- Job: ties the front and rear leg of a robot's tower together, one on each side. The legs carry the tower's loads themselves; this part steadies them. Reckon with 50 N along the line between its fixings.
- The legs are 25 mm square, parallel, 213 mm apart between middles, and their outer faces lie in one plane. That plane leans 10° inward; heights are measured along the legs.
- Datum: the legs' lower ends. The part lies on the outer faces and is fixed with a 4 mm rivet to the rear leg at 416 mm and to the front leg at 166 mm.
- Lifting cords run between the legs and must stay within a hand's reach. Keep the space open that is more than 115 mm ahead of the rear fixing and more than 210 mm up.
- Free room: 65 mm ahead of the front leg's middle. Beyond that the leads of a steered wheel's motor swing past.
- Indoors; two a year.

A straight tie between the fixings would cut across the space for the hand. The brace therefore goes down along the rear leg, turns forward with its middle 194 mm up, and bends down again over the front leg. It runs on past the front rivet and ends 56 mm ahead of it.

It is 5052-H32 tube, 10 mm across with a 1 mm wall, which bends well. The radii of 113 and 139 mm are more than eleven diameters, so the thin wall does not buckle. Both bends lie in one plane, so the tube rests flat on both legs. Each rivet goes right through it.

The curve costs stiffness. It strays 98 mm from the line between the rivets, so 50 N bends it with 4.9 N m. On 58 mm³ that is 84 MPa: enough for a steadying tie, but it does not replace a diagonal.

The model, in FreeCAD:

```python
"""Side brace. Ties front and rear post, the tower's legs, together.

The origin is the middle of the tube's upper end, 426 mm up the rear leg and 10 mm above its rivet; +y runs up the leg, -x ahead.
The heights among the constants count from the floor; the legs' lower ends are at RAIL_TOP.
"""

import math
import FreeCAD as App
import Part
from FreeCAD import Vector

X = Vector(1, 0, 0)
RIVET_HOLE = {4: 4.1, 4.8: 4.9}
RAIL, RAIL_TOP = 25, 122
WHEEL_Y = 360  # half the track
SEAT = 87.5  # from the wheel's middle in to the rail that carries the legs
INNER_Y = WHEEL_Y - SEAT
BAY = INNER_Y - RAIL / 2  # half the opening between the inner rails
POST = 25
POST_X = (-108.5, 104.5)
POST_Y = 140  # from the robot's middle to a leg's middle at its upper end, KNEE_Z; downward the legs spread to the rails
KNEE_Z = 876
THROAT = POST_Y - POST / 2
LEAN = math.atan2(BAY - THROAT, KNEE_Z - RAIL_TOP)
BRACE_D, BRACE_TOP, BRACE_LEVEL, BRACE_RADII, BRACE_RUN, BRACE_SWEEP, BRACE_TAIL = 10, 545, 316, (113, 139), 16, 80, 16


def on_post(z, out=0.0):
    """How far along a leaning post the height z lies, that far outside its middle."""
    return (z - RAIL_TOP - out * math.sin(LEAN)) / math.cos(LEAN)


def polar(radius, angle):
    return Vector(radius * math.cos(math.radians(angle)), radius * math.sin(math.radians(angle)), 0)


BRACE_OUT, BRACE_WALL = (POST + BRACE_D) / 2, 1
BRACE_ARC_X = POST_X[1] - BRACE_RADII[0] - BRACE_RUN  # where the lower bend begins
BRACE_RIVETS = [(POST_X[0], on_post(BRACE_LEVEL, BRACE_OUT) - BRACE_RADII[1] + math.sqrt(BRACE_RADII[1] ** 2 - (POST_X[0] - BRACE_ARC_X) ** 2)),
                (POST_X[1], on_post(BRACE_TOP - 10, BRACE_OUT))]
BRACE_STRAIGHT = on_post(BRACE_TOP) - on_post(BRACE_LEVEL) - BRACE_RADII[0]
BRACE_START = (POST_X[1], on_post(BRACE_TOP, BRACE_OUT))
SIDE_BRACE_HOLES = [Part.makeCylinder(RIVET_HOLE[4] / 2, 2 * BRACE_D, Vector(x - BRACE_START[0], s - BRACE_START[1], -BRACE_D))
                    for x, s in BRACE_RIVETS]

start = Vector(0, 0, 0)
down = Vector(0, -BRACE_STRAIGHT, 0)
upper_middle = down - X * BRACE_RADII[0]
upper = upper_middle + polar(BRACE_RADII[0], -90)
run = upper - X * BRACE_RUN
lower_middle = run - Vector(0, BRACE_RADII[1], 0)
lower = lower_middle + polar(BRACE_RADII[1], 90 + BRACE_SWEEP)
tail = lower + polar(BRACE_TAIL, 180 + BRACE_SWEEP)

path = Part.Wire([
    Part.LineSegment(start, down).toShape(),
    Part.Arc(down, upper_middle + polar(BRACE_RADII[0], -45), upper).toShape(),
    Part.LineSegment(upper, run).toShape(),
    Part.Arc(run, lower_middle + polar(BRACE_RADII[1], 90 + BRACE_SWEEP / 2), lower).toShape(),
    Part.LineSegment(lower, tail).toShape(),
])

outside = Part.Wire(Part.makeCircle(BRACE_D / 2, start, Vector(0, -1, 0)))
inside = Part.Wire(Part.makeCircle(BRACE_D / 2 - BRACE_WALL, start, Vector(0, -1, 0)))
brace = path.makePipeShell([outside], True, False).cut(path.makePipeShell([inside], True, False))
for tool in SIDE_BRACE_HOLES:
    brace = brace.cut(tool)

result = brace
Part.show(result)
```
